We need the spring contact that grips one blade of a plug-in electricity meter. There are four in a socket, so 80,000 a year.

Datum: the centre of its seat, a flat metal terminal. The blade is 2.4 mm thick and 19 mm wide and comes straight down toward the seat. An M5 screw comes up through the seat's centre into a nut plate lying on the contact's floor; the plate is 9 mm wide, 20 mm long in the blade's direction and 7 mm high. Walls beside the seat, 15.6 mm apart, should stop the contact turning. A cover leaves 25.4 mm of height and, along the blade, 20.6 mm at its rim, narrowing to 20.2 mm at its top.

It carries 125 A continuously, outdoors under a cover. A blade should go in with less than 75 N, and the contact must close again when the meter is pulled.

Height is the difficulty: a strong contact spring wants length, and there are only 25.4 mm. So each leg rises, rolls inward and comes back down as a leaf. That packs about 35 mm of spring into 25 mm.

Phosphor bronze, in a hard low-tin grade, both springs and conducts. Two sides of 20 x 1.1 mm carry 125 A at 2.8 A/mm². It is stamped and curled in a progressive die with the bends across the grain, then tinned.

The leaves rest 0.6 mm apart, so the blade opens each by 0.9 mm. I estimate 105 N a leaf, to be tested. The 6° ramps then ask for 2 x 105 x tan 16° = 60 N, with a friction angle of 10°.

Each leaf has a 4.5 mm land, of which the 3.9 mm between the bends lies flat on the blade, and its cut end turns away by 20° so that it can't scrape. The base is 15 mm wide, to fit between the walls.

The part in OpenSCAD (millimetres):

```openscad
// Jaw.

$fn = 96;

JAW_W = 15;
JAW_L = 20;
JAW_H = 25;
JAW_T = 1.1;
JAW_R = 2.2;
JAW_GAP = 0.6;
LEAF_LEAN = 6;
// each leaf lies flat on the blade with 105 N, and its cut end turns away
LAND = 4.5;
TAIL = 2.5;
TAIL_FLARE = 20;
JAW_HOLE = 5.2;
eps = 0.01;

function unit(v) = v / norm(v);
function left(v) = [-v.y, v.x];
function turn(u, v) = atan2(u.x * v.y - u.y * v.x, u * v);
function reverse(list) = [for (i = [len(list) - 1 : -1 : 0]) list[i]];

// The bend at b between a and c, moved d to the left of the path; r is the radius on the path.
function bend(a, b, c, r, d) =
    let (
        u = unit(b - a),
        angle = turn(u, unit(c - b)),
        s = sign(angle),
        centre = b - u * r * tan(abs(angle) / 2) + left(u) * s * r,
        start = -s * left(u) * (r - s * d),
        steps = ceil($fn * abs(angle) / 360)
    )
    [for (i = [0 : steps])
        let (k = angle * i / steps)
        centre + [start.x * cos(k) - start.y * sin(k), start.x * sin(k) + start.y * cos(k)]];

// One face of the metal, d to the left of the path.
function side(path, r, d) =
    let (n = len(path) - 1)
    concat(
        [path[0] + left(unit(path[1] - path[0])) * d],
        [for (i = [1 : n - 1]) each bend(path[i - 1], path[i], path[i + 1], r, d)],
        [path[n] + left(unit(path[n] - path[n - 1])) * d]
    );

// Rounds both corners of a strip's end at z = 0, the strip rising from it.
module end_corners(width, t, corner) {
    for (m = [0, 1])
        mirror([0, m, 0])
            rotate([90, 0, 90])
                linear_extrude(t + 2 * eps, center = true)
                    difference() {
                        translate([width / 2 - corner, -eps])
                            square(corner + eps);
                        translate([width / 2 - corner, corner])
                            circle(corner);
                    }
}

// A bent strip, its width along y; path is the middle of the metal in x and z.
module strip(path, width, t, radius, corner) {
    n = len(path) - 1;
    difference() {
        rotate([90, 0, 0])
            linear_extrude(width, center = true)
                polygon(concat(
                    side(path, radius + t / 2, -t / 2),
                    reverse(side(path, radius + t / 2, t / 2))
                ));
        for (end = [[path[0], path[1]], [path[n], path[n - 1]]]) {
            along = end[1] - end[0];
            translate([end[0].x, 0, end[0].y])
                rotate([0, atan2(along.x, along.y), 0])
                    end_corners(width, t, corner);
        }
    }
}

leg = (JAW_W - JAW_T) / 2;
land = (JAW_GAP + JAW_T) / 2;
reach = (JAW_R + JAW_T / 2) / tan(LEAF_LEAN / 2);  // from a lip's roll to where leg and leaf would meet
apex = JAW_H - JAW_R - JAW_T + reach;
top = apex - (leg - land) / tan(LEAF_LEAN);
half = [
    [leg, JAW_T / 2],
    [leg, apex],
    [land, top],
    [land, top - LAND],
    [land + TAIL * sin(TAIL_FLARE), top - LAND - TAIL * cos(TAIL_FLARE)]
];

difference() {
    strip(concat([for (p = reverse(half)) [-p.x, p.y]], half), JAW_L, JAW_T, JAW_R, JAW_T);
    translate([0, 0, -eps])
        cylinder(h = JAW_T + 2 * eps, d = JAW_HOLE);
}
```
